- **Job:** joins a gantry's runway tube to the short tube that continues it over a column, or closes that short tube's far end, and braces the tubes on the shoe beneath.
- **Datum:** the shoe's top face and the runway's centreline.
- **Tubes:** 300 wide, 400 high, 8 mm wall. One butts on each face of the plate; at the far end there is one only.
- **Shoe:** 520 mm across the runway. The plate stands at its end. The nearest M24 bolts are 205 mm either side of the centreline, and 53 mm from the plate's near face along the runway.
- **Cables:** a loom 70 mm across runs through the tubes, centred 320 mm up.
- **Load:** up to 28 kN down and 9 kN along the runway.
- **Place:** indoors, dusty.
- **Number:** 160 a year.

The plate has to pass the tube's load into a shoe that is 110 mm wider than the tube on each side, where the bolts are. It is therefore a gusset as well as a joint: 520 mm wide at the foot, sloping in to the tube's 300 mm at 240 mm up, and 400 mm high like the tube.

It is 12 mm S235, laser-cut and welded. Even if the foot took all 28 kN, the pressure would be 28,000 / (520 x 12) = 4.5 MPa, so the thickness serves stiffness and welding.

A 100 mm hole centred 320 mm up leaves 15 mm round the loom and 30 mm of plate above it. But nothing holds the loom in the middle: it sags those 15 mm on to the hole's lower edge, and a sharp laser-cut edge there could chafe the cables through. Both edges of this hole are therefore rounded to 2 mm, before the plate is welded in. A second 100 mm hole lies at 130 mm. The outline is symmetrical, so one shape fits every joint.

CAD program (FreeCAD, mm):

```python
"""Runway end plate."""

import FreeCAD as App
import Part
from FreeCAD import Vector

GUSSET_TOE = 15
CAP_D = 520
WAY_D = 100  # cable way through the end plates
WAY_ROUND = 2  # the loom lies on the upper hole's edges
RUNWAY_W, RUNWAY_H, END_T = 300, 400, 12
END_WING, END_HOLES = 240, (130, 320)


def drilled(piece, d, at):
    """Holes through the whole piece, along z."""
    box = piece.BoundBox
    holes = [Part.makeCylinder(d / 2, box.ZLength + 2, Vector(x, y, box.ZMin - 1)) for x, y in at]
    return piece.cut(holes)


def outline(corners, z):
    """A face of straight sides."""
    points = [Vector(x, y, z) for x, y in corners]
    return Part.Face(Part.makePolygon(points + points[:1]))


def make_runway_end_plate():
    half = [(CAP_D / 2, 0), (CAP_D / 2, GUSSET_TOE), (RUNWAY_W / 2, END_WING), (RUNWAY_W / 2, RUNWAY_H)]
    corners = half + [(-x, y) for x, y in half[::-1]]
    piece = outline(corners, -END_T / 2).extrude(Vector(0, 0, END_T))
    piece = drilled(piece, WAY_D, [(0, y) for y in END_HOLES])
    rims = [
        e for e in piece.Edges
        if isinstance(e.Curve, Part.Circle) and abs(e.CenterOfMass.y - END_HOLES[1]) < 0.01
    ]
    return piece.makeFillet(WAY_ROUND, rims)


result = make_runway_end_plate()
Part.show(result)
```
